- Driven wheel of a 440 g indoor robot, without its tyre.
- Datum: the axle, at the wheel's mid-plane.
- Shaft: steel, 3 mm, D-shaped, 2.5 over the flat. It comes from a gearbox face 7.5 inboard, which has a boss 4 across and 0.8 high, and ends 2.5 outboard. The flat starts 6.3 inboard.
- No screw or glue at the shaft. The gearbox bears little endwise force, but the shaft's inner end can be backed during assembly.
- Tyre: silicone, 60 outside, 8 wide, free bore 50.4, with a groove 2.4 wide and 0.7 deep in the middle of its bore.
- The deck's edge is 7 inboard, below the axle.
- Load: 24 N radial at worst; 60 mN m peak; 200 rpm.
- 1,000 a year.

The hub decides this part: it must grip a bare D shaft and still go on with modest force. Its bore is 2.98 mm, and a 1 mm slit opposite the flat lets it spring. Two small ribs on the flat stand 0.05 mm into the shaft's section and crush to take up tolerance. The grip still depends on the bore, so the core pin is ground to hold it within −0.03 and +0.04 mm.

ABS is moulded here, as 1,000 a year repay a mould and the grip needs repeatable bores. A 7 mm boss runs 5 mm inboard for a longer seat and stays 1.7 mm clear of the gearbox's boss.

The rim is 51.4 mm across, 1 mm over the tyre's bore, so the tyre is stretched 2%. A bead fills its groove and keeps it from walking off. The mould parts at this bead, so the tyre hides line and gate. Five slotted spokes join rim and hub.

The model, in CadQuery:

```python
"""Wheel."""

from math import radians, tan
import cadquery as cq

SHAFT_D = 3
SHAFT_FLAT = 2.5
RIM_D, RIM_BORE, RIM_W = 51.4, 48, 7.4
BEAD_H = 0.7
BEAD_W = 2.4
HUB_D, HUB_OUT, HUB_IN, HUB_BOSS_D, HUB_BOSS_IN, HUB_SLIT, HUB_GRIP = 18.4, 2.3, 1.9, 7, 5, 1, 0.02
HUB_RIB_R, HUB_RIB_CRUSH, HUB_RIB_PITCH = 0.35, 0.05, 1.1
SPOKES, SPOKE_ROOT, SPOKE_TIP, SPOKE_SLOT, SLOT_FROM, SLOT_TO, SPOKE_TIP_IN = 5, 6, 4.8, 2, 10.6, 22.8, 0.5
SPOKE_PAD_W, SPOKE_PAD_H = 7, 0.8
WALL = 1.5
DRAFT = 1


def level(z):
    return cq.Workplane("XY", origin=(0, 0, z))


def turned(profile):
    """A solid of revolution about z from (radius, height) corners."""
    return cq.Workplane("XZ").polyline(profile).close().revolve(360, (0, 0, 0), (0, 1, 0))


def lean(height, angle=DRAFT):
    return height * tan(radians(angle))


def pin_row(ways, pitch):
    return [(k - (ways - 1) / 2) * pitch for k in range(ways)]


def d_section(d, flat):
    return cq.Sketch().circle(d / 2).push([(flat, 0)]).rect(d, d, mode="s").reset()


def rim_seat():
    """Half the section where tyre and rim meet, from the bead's crest outward."""
    r = RIM_D / 2
    return [(r + BEAD_H, BEAD_W / 2 - BEAD_H), (r, BEAD_W / 2)]


r, bore, half = RIM_D / 2, RIM_BORE / 2, RIM_W / 2

spoke = (
    level(-HUB_IN)
    .polyline([(0, -SPOKE_ROOT / 2 - 0.3), (bore + 0.5, -SPOKE_TIP / 2), (bore + 0.5, SPOKE_TIP / 2), (0, SPOKE_ROOT / 2 + 0.3)])
    .close()
    .extrude(HUB_IN + HUB_OUT)
)
slots = (
    level(-HUB_IN)
    .polarArray((SLOT_FROM + SLOT_TO) / 2, 0, 360, SPOKES)
    .slot2D(SLOT_TO - SLOT_FROM, SPOKE_SLOT)
    .extrude(HUB_IN + HUB_OUT)
)
star = level(-HUB_IN).circle(HUB_D / 2).extrude(HUB_IN + HUB_OUT)
for k in range(SPOKES):
    star = star.union(spoke.rotate((0, 0, 0), (0, 0, 1), k * 360 / SPOKES))
star = star.edges("|Z").filter(lambda e: e.Center().Length < HUB_D).fillet(0.8)
wheel = star.cut(slots).faces(">Z").edges().fillet(0.35)

# the hub is cored from the inner side, and the spokes thin toward the rim
wheel = wheel.cut(turned([(HUB_BOSS_D / 2, -HUB_IN), (HUB_D / 2 - WALL, -HUB_IN), (HUB_D / 2 - WALL - 0.2, -0.2), (HUB_BOSS_D / 2, -0.2)]))
wheel = wheel.cut(turned([(HUB_D / 2 + 1, -HUB_IN), (r, -HUB_IN), (r, -SPOKE_TIP_IN)]))
pads = (
    level(-SPOKE_TIP_IN - 0.3)
    .polarArray(bore, 0, 360, SPOKES)
    .rect(2 * SPOKE_PAD_H, SPOKE_PAD_W)
    .extrude(SPOKE_TIP_IN + HUB_OUT + 0.6)
    .edges("|Z")
    .fillet(0.5)
)
wheel = wheel.union(pads)
side = [*rim_seat(), (r - lean(half), half), (bore + lean(half, 2), half)]
wheel = wheel.union(turned([*side, (bore, 0), *[(x, -z) for x, z in reversed(side)]]))
wheel = wheel.union(turned([(0, -HUB_BOSS_IN), (HUB_BOSS_D / 2, -HUB_BOSS_IN), (HUB_BOSS_D / 2 + lean(HUB_BOSS_IN, 2), 0), (0, 0)]))

# bore for the N20 motor's 3 mm D shaft, slit so that it springs; two crush ribs on its flat take up the mould's tolerance
section = (
    d_section(SHAFT_D - HUB_GRIP, SHAFT_FLAT - HUB_GRIP)
    .push([(SHAFT_FLAT - SHAFT_D / 2 - HUB_RIB_CRUSH + HUB_RIB_R, y) for y in pin_row(2, HUB_RIB_PITCH)])
    .circle(HUB_RIB_R, mode="s")
    .reset()
)
wheel = wheel.cut(cq.Workplane("XY").placeSketch(section).extrude(HUB_BOSS_IN, both=True))
wheel = wheel.cut(turned([(0, -HUB_BOSS_IN), (SHAFT_D / 2 + 0.4, -HUB_BOSS_IN), (0, SHAFT_D / 2 + 0.4 - HUB_BOSS_IN)]))
wide = HUB_SLIT / 2 + lean(HUB_BOSS_IN, 0.8)
slit = (
    cq.Workplane("YZ")
    .polyline([(HUB_SLIT / 2, 0), (wide, HUB_BOSS_IN), (-wide, HUB_BOSS_IN), (-HUB_SLIT / 2, 0), (-wide, -HUB_BOSS_IN), (wide, -HUB_BOSS_IN)])
    .close()
    .extrude(-(HUB_D / 2 + 0.5))
)

result = wheel.cut(slit)
```
